- End stop for a robot's vertical slide: it rides up with the slide's tube until its rubber pad meets a fixed steel plate.
- Tube: aluminium, with a flat 21 mm wide along it and a wall of 6.5 mm there. A shaft turns inside, so nothing may stick through.
- Below: a ring round the tube, whose top offers a ledge up to 8.5 mm deep from the flat.
- A guide rail starts on the flat 45 mm above that ledge.
- Pad: 20 mm wide, 12 mm high, 15 mm deep, bonded on top. The plate is solid only beyond 15.5 mm from the flat.
- Impact: 2.1 kN downward through the pad.
- Dust and spatter. Quantity: 200 a year.

The blow comes down well outside the tube, so the block has to reach out and still not hang on its screws. It is milled from 6061-T6: 20 mm wide to suit the flat, 27 mm high and 32 mm deep.

It stands on the ring's ledge, which takes the 2.1 kN in compression. The pad sits from 16.5 to 31.5 mm out, wholly over solid plate. Block and pad together are 39 mm high, 6 mm short of the rail.

The blow tries to tip the block about the ledge's edge: 2.1 kN x (24 - 8.5) mm is 33 N m. Two M4 screws, 6.5 and 20.5 mm up, hold it, the upper with about 1.4 kN.

Their heads are sunk 18.5 mm. A 20 mm screw then enters the tube by 6.5 mm, just the wall's thickness, and stays clear of the shaft.

The model, in FreeCAD:

```python
"""Lower stop, drawn lying down: its back, z = 0, bears on the tube's flat, and its foot, y = 0, stands on the ring's ledge; y points up the tube."""

import FreeCAD as App
import Part
from FreeCAD import Vector

STOP_W = 20
LOWER_STOP_L = 27
STOP_H = 32
SUNK = {"cartridge": 5, "plate": 7, "rim": 7, "shoulder stop": 8.5, "hub": 2, "feeder": 8, "outer ring": 5.4, "inner ring": 7, "case": 12,
        "foot": 2, "rail": 5.3, "carriage": 4.5, "stop": 18.5, "head": 6.5, "tower": 6.5, "hanger": 5, "tenon": 8.5, "hood": 32, "collar": 6,
        "arm": 4, "holder": 5.5, "cap": 10}
CLEARANCE = {3: 3.4, 4: 4.5, 5: 5.5, 6: 6.6, 8: 9, 10: 11, 12: 13.5, 16: 17.5}
COUNTERBORE = {3: 6.5, 4: 8, 5: 10, 6: 11, 8: 15, 10: 18}
UP = Vector(0, 0, 1)


def both(size, middle=0):
    return (middle - size / 2, middle + size / 2)


LOWER_STOP_HOLES = both(14, LOWER_STOP_L / 2)


def holes(shape, points, out, d, depth):
    return shape.cut([Part.makeCylinder(d / 2, depth, p, -out) for p in points])


def cleared(shape, points, out, m, depth, sunk=0):
    shape = holes(shape, points, out, CLEARANCE[m], depth)
    if sunk:
        shape = holes(shape, points, out, COUNTERBORE[m], sunk)
    return shape


def rounded(width, length, height, radius, x=0, y=0):
    """A block with rounded upright edges."""
    block = Part.makeBox(width, length, height, Vector(x - width / 2, y - length / 2, 0))
    upright = [e for e in block.Edges if abs(e.CenterOfMass.z - height / 2) < 0.001]
    return block.makeFillet(radius, upright)


length = LOWER_STOP_L
screws = LOWER_STOP_HOLES

stop = rounded(STOP_W, length, STOP_H, 1, 0, length / 2)
stop = cleared(stop, [Vector(0, y, STOP_H) for y in screws], UP, 4, STOP_H, sunk=SUNK["stop"])

result = stop.removeSplitter()
Part.show(result)
```
